The wheel gives a three-position switch its click, 60° between positions, takes up to 0.8 N m from the shaft and turns a row of cams.

Measure z to the rear, from the roller track's front end.

- Rollers: two, Ø4 x 8, above and below, z 0 to 8. At rest their axes are 7.33 from the shaft's axis and each presses with 22 N. The force rises 13.6 N/mm; they may move out 1.9 mm.
- Shaft: oblong end 5.6 x 4.4, long side horizontal at OFF, reaching z = 4.6.
- Stop washer: rear face at z = -0.5. It must not touch the roller slides.
- Housing: room from z = -0.15 to 8.15, then a Ø9.8 bearing to 9.35.
- First cam: a plug from z = 6.55 to 9.35, root Ø5, tips Ø7, five teeth 1.5 wide at 60° pitch, the gap to the right, seen from the front. No backlash.

The knob must not rest between positions. 100,000 a year, greased.

Opposite rollers and 60° steps give six notches. Each tooth rises from radius 4.8 to a point at 7.3 between convex flanks of radius 5. The point is rounded to only 1 mm, to leave little for a roller to rest on. The lift is 1.8 mm, inside the 1.9 allowed, and the average torque to the crest is 2 x 34 N x 1.8 mm / 0.52 rad = 0.23 N m.

The wheel is moulded in PA6-GF30 V0, because track, bearing and both couplings then come from one shot. The oblong socket is 5.5 mm deep and fits the shaft without play at its floor, widening forward with the draft. The splined socket behind is 2.95 mm deep; its slots are 1.5 wide, like the teeth, so the cams follow without backlash. A web of 1.25 mm parts the two.

A Ø9.6 boss stands 0.5 mm ahead and holds the stop washer off the slides. The rear hub, also Ø9.6, runs in the housing.

The part in FreeCAD (millimetres):

```python
"""Star wheel."""

import FreeCAD as App
import Part
from FreeCAD import Vector
from math import cos, radians, sin, sqrt, tan

DRAFT = 0.6  # degrees, on moulded walls
LEAN = tan(radians(DRAFT))
PLAY = 0.15  # a side, in bearings, and between moulded walls and what they hold
SLIP = 0.1  # a side, in seats and in the shaft's bearings
THROW = 60  # degrees from OFF to each ON
SQUARE_R = 0.4
KEYED_END = (5.6, 4.4)  # oblong, so that star wheel and stop washer fit only in step
NECK_L = 9.5
WHEEL_T, WHEEL_BOSS, WHEEL_SOCKET = 8, 0.5, 5.5  # the boss keeps the stop washer off the slides
NOTCH_R, TOOTH_R, TOOTH_ARC, CREST_R, ROOT_R = 4.8, 7.3, 5, 1, 1  # pointed teeth: root, point, radius of the flanks, roundings
CAM_HUB = 9.6
SPLINE_ROOT, SPLINE_TIP, SPLINE_W, SPLINES, PLUG_L = 5, 7, 1.5, 6, 2.8

Z_AXIS = Vector(0, 0, 1)


def spline(depth, z, grow=0):
    """One tooth is left out, so that a cam fits one way only; the flanks are a push fit, without backlash."""
    core = Part.makeCylinder(SPLINE_ROOT / 2 + grow, depth, Vector(0, 0, z))
    tooth = Part.makeBox(SPLINE_TIP / 2 + grow, SPLINE_W, depth, Vector(0, -SPLINE_W / 2, z))
    teeth = [tooth.rotated(Vector(), Z_AXIS, k * 360 / SPLINES) for k in range(1, SPLINES)]
    return core.multiFuse(teeth).removeSplitter()


def shaft_hole(sides, z, grow=0):
    """Outline of a rectangle with rounded corners."""
    x, y = sides[0] / 2 - SQUARE_R, sides[1] / 2 - SQUARE_R
    r = SQUARE_R + grow
    arcs = []
    for k, (cx, cy) in enumerate([(x, y), (-x, y), (-x, -y), (x, -y)]):
        angles = [radians(90 * k + a) for a in (0, 45, 90)]
        arcs.append(Part.Arc(*[Vector(cx + r * cos(a), cy + r * sin(a), z) for a in angles]))
    edges = []
    for k, arc in enumerate(arcs):
        edges.append(Part.LineSegment(arcs[k - 1].EndPoint, arc.StartPoint).toShape())
        edges.append(arc.toShape())
    return Part.Wire(edges)


def shaft_socket(sides, mouth, floor):
    """Fits the shaft at its floor and widens toward its mouth."""
    widening = abs(floor - mouth) * LEAN
    return Part.makeLoft([shaft_hole(sides, mouth, widening), shaft_hole(sides, floor)], True, True)


def star(z, inset=0):
    """Outline of the star, with one tooth on +x."""
    # one flank, from the point of the tooth to the next notch
    to_notch = Vector(cos(radians(THROW / 2)), sin(radians(THROW / 2)), 0)
    point, notch = Vector(TOOTH_R, 0, 0), to_notch * NOTCH_R
    chord = notch - point
    inward = Vector(-chord.y, chord.x, 0).normalize()
    centre = (point + notch) * 0.5 + inward * sqrt(TOOTH_ARC**2 - (chord.Length / 2) ** 2)

    # centres of the roundings
    crest = Vector(centre.x + sqrt((TOOTH_ARC - CREST_R) ** 2 - centre.y**2), 0, 0)
    along = centre.dot(to_notch)
    root = to_notch * (along + sqrt((TOOTH_ARC + ROOT_R) ** 2 - centre.Length**2 + along**2))

    to_crest = (crest - centre).normalize()
    to_root = (root - centre).normalize()
    flank = [centre + d * (TOOTH_ARC - inset) for d in (to_crest, (to_crest + to_root).normalize(), to_root)]
    tip = crest + Vector(CREST_R - inset, 0, 0)
    bottom = root - to_notch * (ROOT_R + inset)

    # ends and middles of the arcs, in turn
    tooth = [Vector(p.x, -p.y, 0) for p in reversed(flank)] + [tip] + flank + [bottom]
    rim = []
    for k in range(360 // THROW):
        turn = App.Rotation(Z_AXIS, k * THROW)
        rim += [turn.multVec(p) + Vector(0, 0, z) for p in tooth]
    rim.append(rim[0])
    return Part.Wire([Part.Arc(*rim[i:i + 3]).toShape() for i in range(0, len(rim) - 1, 2)])


length = NECK_L - 2 * PLAY
wheel = Part.makeLoft([star(0), star(WHEEL_T, WHEEL_T * LEAN)], True, True)
hub_l = length - WHEEL_T
hub = Part.makeCone(CAM_HUB / 2, CAM_HUB / 2 - hub_l * LEAN, hub_l, Vector(0, 0, WHEEL_T))
boss = Part.makeCylinder(CAM_HUB / 2, WHEEL_BOSS, Vector(0, 0, -WHEEL_BOSS))
wheel = wheel.multiFuse([hub, boss]).removeSplitter()
wheel = wheel.cut(shaft_socket(KEYED_END, -WHEEL_BOSS, WHEEL_SOCKET - WHEEL_BOSS))
wheel = wheel.cut(spline(PLUG_L + PLAY, length - PLUG_L - PLAY, SLIP))

result = wheel
Part.show(result)
```
